- The fixed half of a drone's rotor motor: it holds the stator and both shaft bearings, and stands on the arm's motor seat.
- Datum: the seat's face, z up along the shaft.
- Seat: 3.5 mm thick, 14.1 mm centre hole, four M3 clearance holes on a 25 mm circle at 45°. A 7 mm hole 14 mm from the centre at 0° takes the motor's leads.
- Stator: bore 15 mm, from z = 8.5 to 23.5; its windings hang down to z = 5.5.
- Bearings: 5 × 11 × 5 mm, undersides at z = −1.5 and z = 19.
- The rotor, 42 mm across, turns above z = 5.5.
- Loads: 27 N upward thrust, 0.7 N m torque, 6,000 rpm.
- The motor is open to rain.
- 32,000 a year.

Two bearings, the stator and the centring spigot must share one axis, so the base is turned from 6061-T6 bar and anodised, with the bearing seats masked.

The bearing tube is 14.96 mm outside for the stator's bore and 10.99 mm inside for a light press on the outer rings, which leaves a wall of 2 mm. A shoulder of 9.8 mm bore between the seats sets the bearings 20.5 mm apart. Below the stator the tube steps out to 17.4 mm, and the stator rests on that step. Bonded over 15 mm, it passes 0.7 N m at about 0.13 MPa of shear.

The foot is 41 mm across and 4.5 mm thick, 1 mm below windings and rotor. A 14 mm spigot, 1.5 mm deep, centres it in the seat and gives the lower bearing its depth.

Four M3 threads match the seat. Between them stand four 7 mm holes, so that one meets the lead hole at any quarter turn.

CAD program (build123d, mm):

```python
"""Motor base."""

import math
from build123d import *

BEARING_FIT = 0.01
MOTOR_D = 42
MOTOR_FOOT = 4.5
MOTOR_PCD = 25
MOTOR_PILOT = 14
STATOR_Z = 8.5
STATOR_BORE = 15
BEARING_D = 11
BEARING_W = 5
MOTOR_BEARINGS = (-1.5, 19)
BASE_VENT_D, BASE_VENT_R = 7, 14


def polar(radius, degrees, x=0, y=0):
    return x + radius * math.cos(math.radians(degrees)), y + radius * math.sin(math.radians(degrees))


def shape(points, radius=0):
    """A polygon with rounded corners."""
    turn = sum(a[0] * b[1] - a[1] * b[0] for a, b in zip(points, [*points[1:], points[0]]))
    with BuildSketch() as sketch:
        Polygon(*(points if turn > 0 else points[::-1]), align=None)
        if radius:
            fillet(sketch.vertices(), radius)
    return sketch.face()


def turned(profile, plane=Plane.XY, mode=Mode.ADD):
    """Revolves points (radius, height) about a plane's z axis."""
    section = Plane(plane.origin, x_dir=plane.x_dir, z_dir=-plane.y_dir)
    revolve(section * shape(profile), Axis(plane.origin, plane.z_dir), mode=mode)


MOTOR_SCREWS = [polar(MOTOR_PCD / 2, 45 + 90 * k) for k in range(4)]
MOTOR_TUBE = MOTOR_BEARINGS[1] + BEARING_W  # top of the bearing tube
BASE_VENTS = [polar(BASE_VENT_R, 90 * k) for k in range(4)]


def bearing_seats(start, seats, end):
    """The bore of a motor's tube from below: two seats with lead-ins, and the shoulder between them."""
    r, shoulder = (BEARING_D - BEARING_FIT) / 2, BEARING_D / 2 - 0.6
    return [(r + 0.3, start), (r, start + 0.3), (r, seats[0] + BEARING_W), (shoulder, seats[0] + BEARING_W), (shoulder, seats[1]), (r, seats[1]), (r, end - 0.3), (r + 0.3, end)]


MOTOR_BASE_OUT = [(MOTOR_PILOT / 2 - 0.3, -1.5), (MOTOR_PILOT / 2, -1.2), (MOTOR_PILOT / 2, 0), (MOTOR_D / 2 - 1, 0), (MOTOR_D / 2 - 0.5, 0.5), (MOTOR_D / 2 - 0.5, MOTOR_FOOT - 0.5),
                  (MOTOR_D / 2 - 1, MOTOR_FOOT), (STATOR_BORE / 2 + 1.2, MOTOR_FOOT), (STATOR_BORE / 2 + 1.2, STATOR_Z), (STATOR_BORE / 2 - 0.02, STATOR_Z),
                  (STATOR_BORE / 2 - 0.02, MOTOR_TUBE - 0.4), (STATOR_BORE / 2 - 0.4, MOTOR_TUBE)]
MOTOR_BASE_IN = bearing_seats(-1.5, MOTOR_BEARINGS, MOTOR_TUBE)

with BuildPart() as base:
    turned(MOTOR_BASE_OUT + MOTOR_BASE_IN[::-1])
    for points, d in ((MOTOR_SCREWS, 3), (BASE_VENTS, BASE_VENT_D)):
        with Locations(*points):
            Cylinder(d / 2, 3 * MOTOR_FOOT, mode=Mode.SUBTRACT)

result = base.part
```
